Design the collar behind a glass socket's lip that latches two toothed arms from the cone's collar. Measure from the joint axis and the socket's mouth.

The neck is 32 mm, the lip 36 to 37 mm across. Its underside slopes 15 degrees and meets the neck 5 to 10 mm below the mouth, typically 7. It goes on from the side, square to the line of the two arms.

These start 2.8 mm above the mouth, inner faces 19.8 mm off axis, and splay outward 5 degrees over 23.8 mm. They are 3 mm thick, 9.5 and 8.5 mm wide, the wide one on the right as seen from the collar's open side with the socket's mouth up. Teeth face outward: 1.4 mm pitch, 0.8 mm deep gaps, R0.25, hooked 15 degrees.

Fingers pinch it shut, clicking at least every 0.8 mm. Hold 50 N, and stop a pressed arm within 3 mm. 90 °C, wet, ethanol wipes; 20,000 yearly; no side cores.

With no side cores allowed, each slot gets a single catch. A pin on the mould's core shapes its 40 degree ramp, the cavity shapes its 15 degree hooked face, and the two meet on a nose rounded R0.25. The ramp runs out to the slot's mouth, so it also guides the splayed arm in.

The nose stands 22.3 mm off the axis, which holds the arm about 1 mm in and keeps the teeth meshed. One catch is 0.7 mm higher than the other, so they click in turn. The slots are 9.8 and 8.8 mm wide, and the wide arm won't enter the narrow one. Their inner walls, about 18.3 mm off the axis, stop a pressed arm after some 2.5 mm.

Acetal suits the snap ring: 32 mm bore, 4 mm wall, and a 28.8 mm throat that spreads 3.2 mm over the neck. The ring flexes between three pads on its seat; finger tabs end the wings.

The model, in FreeCAD:

```python
"""Socket collar.

z = 0 is at the inner faces of the tabs, 6.5 mm below the socket's mouth; +Z points away from the mouth.
"""

from math import acos, atan2, cos, degrees, radians, sin, sqrt, tan

import FreeCAD as App
import Part
from FreeCAD import Vector

SPAN = 68.5
TAB_T = 3.5
TAB_FROM = 26
TAB_TIP_W = 11
TAB_R = 5
WING_W = 20
RING_W = 6.7
JOG_L = 5
FLANK_T = 2.5
WEB_T = 2.8
LEAD_IN = 30  # degrees
RELIEF = 0.5  # between the three pads that bear on the glass
RELIEF_RIM = 1.2
RELIEF_RAMP = 30  # degrees
BACK_PAD_W = 6
JAW_PAD_L = 1  # back from the throat
CORNER_R = 1
ROOT_R = 2  # in the crease where a wing leaves the ring
EDGE_R = 0.5
BLEND_R = 4
PARTING = 2.3
DRAFT = 1
CONE_COLLAR_AT = 2.8  # from the socket's mouth
SOCKET_RING_D = 40
SOCKET_BORE = 32
SOCKET_MOUTH = 28.5
SOCKET_BOW = 0.4
SOCKET_FLANK_FROM = 20
SOCKET_COLLAR_AT = 6.5  # from the socket's mouth
ARM_AT = 19.8
ARM_L = 23.8
ARM_T = 3  # over the teeth
FAR_ARM_W = 9.5
NEAR_ARM_W = 8.5  # narrower, so that the collars join only with their mouths in line
SPLAY = 5  # degrees, as moulded; once fitted, each catch holds its arm 1 further in where it touches
PITCH = 1.4
GAP_DEPTH = 1.2  # to where the flanks would meet
TOOTH_R = 0.25  # in each gap, and on the nose of each catch
HOOK = 15  # degrees of undercut, so that a pull draws the teeth into the catches
SLOT_PLAY = 0.3
SLOT_FROM = 18.3
GUIDE_WALL = 1.4
GUIDE_H = 5.2
GUIDE_TO = 27
CATCH_TOP = 2.5
CATCH_RAMP = 40  # degrees
PRELOAD = 1  # each catch stands so far into its arm, which keeps the teeth in mesh while a pinch twists the wings
CLICKS = 6  # from the tip tooth to the fitted place

Z_AXIS = Vector(0, 0, 1)


def slope(angle):
    return tan(radians(angle))


def arm_point(down, out=0):
    """(y, z) on an arm: so far down from its root, and so far out from its inner face."""
    return ARM_AT + down * slope(SPLAY) + out, -down


CATCH_DOWN = ARM_L - (CLICKS + 1) * PITCH
CATCH_Y = arm_point(CATCH_DOWN, ARM_T - GAP_DEPTH)[0] - PRELOAD
CATCH_Z = CATCH_DOWN - CONE_COLLAR_AT - SOCKET_COLLAR_AT
STAGGER = PITCH / 2
SLOTS = [(180, FAR_ARM_W, CATCH_Z + STAGGER / 2), (0, NEAR_ARM_W, CATCH_Z - STAGGER / 2)]


def closed_wire(runs):
    """Corners [point] and arcs [start, middle, end], joined by straight lines."""
    edges = []
    for before, run in zip([runs[-1], *runs], runs):
        if before[-1].distanceToPoint(run[0]) > 1e-5:
            edges.append(Part.LineSegment(before[-1], run[0]).toShape())
        if len(run) == 3:
            edges.append(Part.Arc(*run).toShape())
    return Part.Wire(edges)


def level_wire(arcs, z, inset=0):
    """A smooth outline from its arcs (x, y, radius, from, to).

    The angles are those of the outward normal, in degrees; a hollow arc has a negative radius.
    """
    runs = []
    for x, y, radius, start, end in arcs:
        r = radius - inset
        angles = [radians(a) for a in (start, (start + end) / 2, end)]
        runs.append([Vector(x + r * cos(a), y + r * sin(a), z) for a in angles])
    return closed_wire(runs)


def drafted(arcs, z, height, angle=DRAFT):
    """A prism on a level outline that narrows away from it."""
    far = level_wire(arcs, z + height, abs(height) * slope(angle))
    return Part.makeLoft([level_wire(arcs, z), far], True, True)


def prism(corners, width):
    """A polygon from its corners (y, z) or (y, z, radius), extruded so wide about x = 0."""
    points = [Vector(-width / 2, corner[0], corner[1]) for corner in corners]
    runs = []
    for i, corner in enumerate(corners):
        point = points[i]
        if len(corner) == 2:
            runs.append([point])
            continue
        radius = corner[2]
        back = (points[i - 1] - point).normalize()
        on = (points[(i + 1) % len(points)] - point).normalize()
        half = back.getAngle(on) / 2
        reach = radius / tan(half)
        middle = point + (back + on).normalize() * (radius / sin(half) - radius)
        runs.append([point + back * reach, middle, point + on * reach])
    return Part.Face(closed_wire(runs)).extrude(Vector(width, 0, 0))


def bar(corners, width, angle):
    """A (y, z) profile, so wide at z = 0; it narrows upward by a positive angle, downward by a negative one."""
    bottom, top = -RING_W, 2 * RING_W
    low, high = width / 2 - bottom * slope(angle), width / 2 - top * slope(angle)
    sides = prism([(-low, bottom), (low, bottom), (high, top), (-high, top)], 2 * SPAN)
    return prism(corners, 2 * width).common(sides.rotated(Vector(), Z_AXIS, -90))


def wing_end(radius):
    """The arcs round the end of the +Y wing; a smaller radius than TAB_R insets them."""
    turn = degrees(atan2((WING_W - TAB_TIP_W) / 2, SPAN / 2 - TAB_FROM))
    side_x, side_y = WING_W / 2 - TAB_R, TAB_FROM - TAB_R * slope(turn / 2)
    tip_x, tip_y = TAB_TIP_W / 2 - TAB_R * slope(45 - turn / 2), SPAN / 2 - TAB_R
    return [(side_x, side_y, radius, 0, turn), (tip_x, tip_y, radius, turn, 90),
            (-tip_x, tip_y, radius, 90, 180 - turn), (-side_x, side_y, radius, 180 - turn, 180)]


def collar(ring_d, bore, mouth, bow, flank_from):
    """An open ring with two wings: axis Z, seat toward -Z, wings along Y, mouth toward +X."""
    # Mouth that snaps over the glass
    throat = sqrt(bore**2 - mouth**2) / 2
    lead = radians(LEAD_IN)
    reach = mouth / 2 * cos(lead) - throat * sin(lead) + CORNER_R
    jaw_r = bore / 2 + CORNER_R
    jaw = 90 + LEAD_IN - degrees(acos(reach / jaw_r))
    lip_x = WING_W / 2 - CORNER_R
    lip_y = (reach + lip_x * sin(lead)) / cos(lead)

    root_x, root_r = -WING_W / 2 - ROOT_R, ring_d / 2 + ROOT_R
    root = degrees(acos(root_x / root_r))
    half = [(jaw_r * cos(radians(jaw)), jaw_r * sin(radians(jaw)), CORNER_R, jaw - 180, LEAD_IN - 90),
            (lip_x, lip_y, CORNER_R, LEAD_IN - 90, 0),
            *wing_end(TAB_R),
            (root_x, sqrt(root_r**2 - root_x**2), -ROOT_R, 180, root)]
    other_half = [(x, -y, r, -end, -start) for x, y, r, start, end in reversed(half)]
    outline = [*half, (0, 0, ring_d / 2, root, 360 - root), *other_half, (0, 0, -bore / 2, 180 - jaw, jaw - 180)]

    part = drafted(outline, PARTING, RING_W).fuse(drafted(outline, PARTING, -TAB_T)).removeSplitter()

    # Side view: offset middle, sloping flanks, slightly tapered tabs
    tab = flank_from + JOG_L
    side = [(flank_from, bow, BLEND_R), (tab, 0, BLEND_R), (SPAN, (SPAN - tab) * slope(DRAFT)),
            (SPAN, TAB_T), (TAB_FROM, TAB_T, BLEND_R), (flank_from, bow + RING_W, BLEND_R)]
    view = side + [(-corner[0], *corner[1:]) for corner in reversed(side)]
    part = part.common(prism(view, 2 * SPAN))
    rims = []
    for f in part.Faces:
        u1, u2, v1, v2 = f.ParameterRange
        if abs(f.normalAt((u1 + u2) / 2, (v1 + v2) / 2).z) > 0.5:
            rims += f.Edges
    part = part.makeFillet(EDGE_R, [e for e in rims if sum(e.isSame(other) for other in rims) == 1])

    # The seat is relieved between three pads, at the back and on the jaws, so that the ring is the spring that keeps the cone seated
    seat, ramp = bow + RELIEF, slope(RELIEF_RAMP)
    relief_r, jaw_pad = ring_d / 2 - RELIEF_RIM, throat - JAW_PAD_L
    relief = Part.makeCone(relief_r, relief_r + RING_W * ramp, RING_W, Vector(0, 0, seat), Vector(0, 0, -1))
    behind_jaws = prism([(-ring_d, seat), (jaw_pad, seat), (jaw_pad + RING_W * ramp, seat - RING_W),
                         (-ring_d, seat - RING_W)], 2 * ring_d)
    back_pad = prism([(-BACK_PAD_W / 2, seat), (BACK_PAD_W / 2, seat), (0, seat - BACK_PAD_W / 2 / ramp)], 2 * ring_d)
    part = part.cut(relief.common(behind_jaws.rotated(Vector(), Z_AXIS, -90)).cut(back_pad))

    # The wings are cored out between their flanks
    wall_r = bore / 2 + WEB_T
    nook_x, nook_r = WING_W / 2 - FLANK_T - CORNER_R, wall_r + CORNER_R
    nook_y = sqrt(nook_r**2 - nook_x**2)
    nook = degrees(acos(nook_x / nook_r))
    pocket = drafted([*wing_end(TAB_R - FLANK_T),
                      (-nook_x, nook_y, CORNER_R, 180, 360 - nook),
                      (0, 0, -wall_r, 360 - nook, 180 + nook),
                      (nook_x, nook_y, CORNER_R, 180 + nook, 360)], WEB_T, RING_W, -DRAFT)
    part = part.cut(pocket).cut(pocket.rotated(Vector(), Z_AXIS, 180))
    floors = [e for e in part.Edges if abs(e.CenterOfMass.z - WEB_T) < 0.01 and e.BoundBox.ZLength < 0.01]
    return part.makeFillet(EDGE_R, floors)


def slot(turn, arm_w, catch_z):
    """The way of an arm through the socket collar: its outer wall is the catch, whose ramp is also the lead-in; its inner wall stops the pressed arm."""
    top, back = RING_W + 1, CATCH_Y + CATCH_TOP
    lean = top * slope(DRAFT)
    corners = [(SLOT_FROM - lean, 0), (CATCH_Y + catch_z * slope(CATCH_RAMP), 0), (CATCH_Y, catch_z, TOOTH_R),
               (back, catch_z - CATCH_TOP * slope(HOOK)), (back + lean, top), (SLOT_FROM, top)]
    return bar(corners, arm_w + SLOT_PLAY, DRAFT).rotated(Vector(), Z_AXIS, turn)


# A guide block round each slot
root = SOCKET_BORE / 2 + 1
guide = [(root, PARTING), (GUIDE_TO, PARTING), (GUIDE_TO, WEB_T), (CATCH_Y + 1, GUIDE_H), (root, GUIDE_H)]

part = collar(SOCKET_RING_D, SOCKET_BORE, SOCKET_MOUTH, SOCKET_BOW, SOCKET_FLANK_FROM)
for turn, width, catch_z in SLOTS:
    block = bar(guide, width + 2 * GUIDE_WALL, DRAFT).rotated(Vector(), Z_AXIS, turn)
    part = part.fuse(block).removeSplitter()
    part = part.cut(slot(turn, width, catch_z))

result = part
Part.show(result)
```
